This is the rear half of a serving robot's round housing, taken off to reach the battery. Datums are the floor and the robot's vertical axis. The front half, 250 mm in radius, meets it on the cross plane through the axis. Above, a fixed ring starts at 295 mm height and 245 mm radius, rising inward at 10 degrees; the cover must slide straight back under it. The chassis offers M4 nuts 190 mm behind the axis, 122 mm to each side, at 170 and 276 mm height. A base plate of 238 mm radius, cut flat 222 mm back and cut away at the wheels to 94 mm behind the axis, lies from 95 to 105 mm. Two charging strips, 100 x 16 x 4 mm, face rearward at 108 and 138 mm height, outer faces 242 mm back, on screws in 7 mm sleeves 38 mm to each side. A 10 mm infrared eye sits at 170 mm. Electronics inside need air. Expect kicks and mopping, and 1,500 a year.

Pocket, screw wells and vents all face rearward, so one ABS moulding can form them with a mould that opens that way, without slides. Only the eye's hole is drilled. The wall is 3 mm.

A pocket with its floor 238 mm back takes the strips and keeps them inside the skin, by 8 mm in the middle and 3 mm at their ends, away from shoes. Four wells about 25 mm deep lead the screws to the chassis nuts, so the seats lie on metal and the heads are out of sight.

The rim under the ring is 3 mm wide and rises only 0.5 mm, less than the 1.2 mm gap above it, so the cover slides out alone. At each side seam, tongues 6 mm long and half a wall thick alternate with recesses, so neither half can be pushed past the other.

A rib at 100 mm height ends 2.5 mm from the base plate's round edge, which takes a hard kick there; behind the flat and beside the wheels nothing backs it. Twelve slots, about 4 mm high, let warm air out near the top.

The part in build123d (millimetres):

```python
"""Rear skirt. The service cover: with its four screws out it slides off, and the battery's drawer lies behind it."""

import math
from build123d import *

X = Vector(1, 0, 0)
Y = Vector(0, 1, 0)
SIDES = (1, -1)
FAR = 600  # beyond every shell
CLEAR = {3: 3.4, 4: 4.5, 5: 5.5, 6: 6.6, 10: 10.5}  # ISO 273
WALL = 3
DRAFT, SEAM = 1, 0.8
INSIDE_R, ROOT_R = WALL / 2, 0.8  # inside corners: between two walls; at ribs, bosses and the floors of screw wells
LAP, LAP_PLAY, LAP_TAPER = 6, 0.2, 0.3  # the tongues that cross the side seams
BOSS = (7, 2.8)  # outside and pilot of a screw boss; this skirt has none, and the pilot only sets which short seams stay sharp
BASE_R, SKIRT_Z = 250, 24
BELT_TOP = 288
LEDGE_SLOPE = 50
RIM_SLOPE = 10
SKIRT_SCREW_X, SKIRT_SCREW_Z, SKIRT_WELL = 122, (170, 276), 10  # the four screws and their wells
SKIRT_LAPS, SKIRT_RIB = ((28, 94), (106, 164), (168, 224), (228, 283)), (240.5, 100, 2)  # inner radius, height and root of a rib round the base plate
DOCK_Y, DOCK_Z, DOCK_POCKET = 238, 138, (124, 104)  # the charging pocket
CONTACT_Z = (108, 138)
CONTACT_SCREW_X = 38
CONTACT_SLEEVE = (4.3, 7)
RECEIVER_Z, RECEIVER_D = 170, 10
VENT, VENT_X, VENT_Z = (56, 3.5), 52, range(218, 259, 8)
RING_R = 245
WALL_Y = 190


def cos(degrees):
    return math.cos(math.radians(degrees))


def tan(degrees):
    return math.tan(math.radians(degrees))


def outline(points):
    """A face through corners (u, v) or (u, v, radius)."""
    with BuildSketch() as sketch:
        with BuildLine():
            Polyline(*(p[:2] for p in points), close=True)
        make_face()
        for u, v, radius in (p for p in points if len(p) == 3):
            fillet(sketch.vertices().sort_by_distance((u, v, 0))[0], radius)
    face = sketch.face()
    return face if face.normal_at().Z > 0 else -face


def block(x, y, z):
    """A box between three pairs of coordinates."""
    return Solid.make_box(abs(x[1] - x[0]), abs(y[1] - y[0]), abs(z[1] - z[0]), Plane((min(x), min(y), min(z))))


def turned(points, angle=360):
    """A section (r, z), revolved about z."""
    return Solid.revolve(Plane.XZ * outline(points), angle, Axis.Z)


def rod(d, start, way, length, draft=0):
    """A cylinder from start along way; with a positive draft it widens as it goes."""
    plane = Plane(start, z_dir=way)
    return Solid.make_cone(d / 2, d / 2 + length * tan(draft), length, plane) if draft else Solid.make_cylinder(d / 2, length, plane)


def between(*sections):
    """A solid with straight sides from each face to the next."""
    return Solid.make_loft([face.outer_wire() for face in sections], ruled=True)


def pad(size, radius, z0, z1, draft=0):
    """A rounded rectangle of that size at z0, which widens by its draft on the way to z1."""
    more = abs(z1 - z0) * tan(draft)
    with BuildSketch(Plane.XY.offset(z0)) as first:
        RectangleRounded(*size, radius)
    with BuildSketch(Plane.XY.offset(z1)) as last:
        RectangleRounded(size[0] + 2 * more, size[1] + 2 * more, radius + more)
    return between(first.sketch.face(), last.sketch.face()) if draft else Solid.extrude(first.sketch.face(), (0, 0, z1 - z0))


def at_y(y):
    """The plane of a front view (x, z) at that y."""
    return Plane.XZ.offset(-y)


def blended(room, tools, radius=INSIDE_R):
    """The room in a moulding less these walls or bosses, rounded where they meet its skin. Seams up to 4 * BOSS[1] long stay sharp."""
    rest = room.cut(*tools)
    seams = Wire.combine(new_edges(room, *tools, combined=rest))
    return rest.fillet(radius, [edge for seam in seams if seam.length > 4 * BOSS[1] for edge in seam.edges()])


def round_end(solid, way, radius):
    """With the rim of its flat end toward way rounded."""
    return solid.fillet(radius, solid.faces().sort_by(Axis((0, 0, 0), way))[-1].edges())


def laps(r, wall, spans):
    """Tongues and recesses in the inner half of a wall, for a half that faces -y. They take turns, so that neither half can be pushed past the other."""
    def blade(x0, x1, y0, y1, z0, z1):
        view = lambda y, less: at_y(y) * outline([(x0 + less / 3, z0 + less), (x1 - less, z0 + less), (x1 - less, z1 - less), (x0 + less / 3, z1 - less)])
        return between(view(y0, 0), view(y1, LAP_TAPER))

    inner, middle, tongues, recesses = r - wall, r - wall / 2, [], []
    for k, (z0, z1) in enumerate(spans):
        tongue = blade(inner + 0.1, middle, -SEAM, LAP - SEAM / 2, z0, z1)
        recess = blade(inner - 1, middle + LAP_PLAY, 0, -LAP - SEAM, z0 - 1, z1 + 1)
        tongues.append(tongue.mirror(Plane.YZ) if k % 2 else tongue)
        recesses.append(recess if k % 2 else recess.mirror(Plane.YZ))
    return tongues, recesses


SKIRT_SCREWS = [(s * SKIRT_SCREW_X, z) for s in SIDES for z in SKIRT_SCREW_Z]
DOCK = Plane((0, DOCK_Y, DOCK_Z), x_dir=-X, z_dir=Y)
CONTACT_SCREWS = [(s * CONTACT_SCREW_X, z) for z in CONTACT_Z for s in SIDES]


def ledge_z(r):
    return BELT_TOP + (BASE_R - r) * tan(LEDGE_SLOPE)


def rim_z(r):
    return ledge_z(RING_R) + (RING_R - r) * tan(RIM_SLOPE)


def drum():
    """The base's outside. Its lower and upper rims slope, for draft."""
    top = RING_R - 10
    return turned([(0, SKIRT_Z + 2), (BASE_R - 10, SKIRT_Z - 2), (BASE_R, SKIRT_Z), (BASE_R, BELT_TOP, 4), (RING_R, rim_z(RING_R)), (top, rim_z(top)), (0, rim_z(top))])


def drum_room():
    r, top, drop = BASE_R - WALL, RING_R - WALL, WALL / cos(LEDGE_SLOPE)
    tip, z, root = SKIRT_RIB
    rib = [(r, z - root / 2, ROOT_R), (tip, z - root / 3), (tip, z + root / 3), (r, z + root / 2, ROOT_R)]
    return turned([(0, 0), (r, 0), *rib, (r, ledge_z(r) - drop, INSIDE_R), (top, ledge_z(top) - drop), (top, 320), (0, 320)])


def skirt_laps():
    return laps(BASE_R, WALL, SKIRT_LAPS)


def rear_skirt_hollows(wall=0):
    """The charging pocket and the wells of the four screws; with wall, what they take from the inside."""
    pocket = DOCK * pad((DOCK_POCKET[0] + 2 * wall, DOCK_POCKET[1] + 2 * wall), 10 + wall, -wall, 20, 10)
    wells = [rod(SKIRT_WELL + 1.6 * wall, (x, WALL_Y + WALL - wall, z), Y, 45, DRAFT) for x, z in SKIRT_SCREWS]
    return [round_end(pocket, -Y, INSIDE_R + wall), *(round_end(well, -Y, ROOT_R) for well in wells)]


def rear_skirt_room():
    return blended(drum_room(), rear_skirt_hollows(WALL), ROOT_R)


def rear_skirt_windows():
    """Screw holes, the contact sleeves' holes and the vents."""
    holes = [rod(CLEAR[4], (x, WALL_Y - 1, z), Y, WALL + 2) for x, z in SKIRT_SCREWS]
    holes += [rod(CONTACT_SLEEVE[1] + 0.3, (x, DOCK_Y + 1, z), -Y, WALL + 2) for x, z in CONTACT_SCREWS]
    return holes + [Plane((s * VENT_X, BASE_R - 20, z), x_dir=X, z_dir=Y) * pad(VENT, 1.5, 0, 25, DRAFT) for s in SIDES for z in VENT_Z]


with BuildPart() as skirt:
    add(drum().cut(*rear_skirt_hollows()))
    add(rear_skirt_room(), mode=Mode.SUBTRACT)
    add(block((-FAR, FAR), (-FAR, SEAM / 2), (0, FAR)), mode=Mode.SUBTRACT)
    tongues, recesses = ([Rot(Z=180) * lap for lap in kind] for kind in skirt_laps())
    add(tongues)
    add([*rear_skirt_windows(), *recesses, rod(RECEIVER_D, (0, DOCK_Y + 1, RECEIVER_Z), -Y, WALL + 2)], mode=Mode.SUBTRACT)

result = skirt.part
```
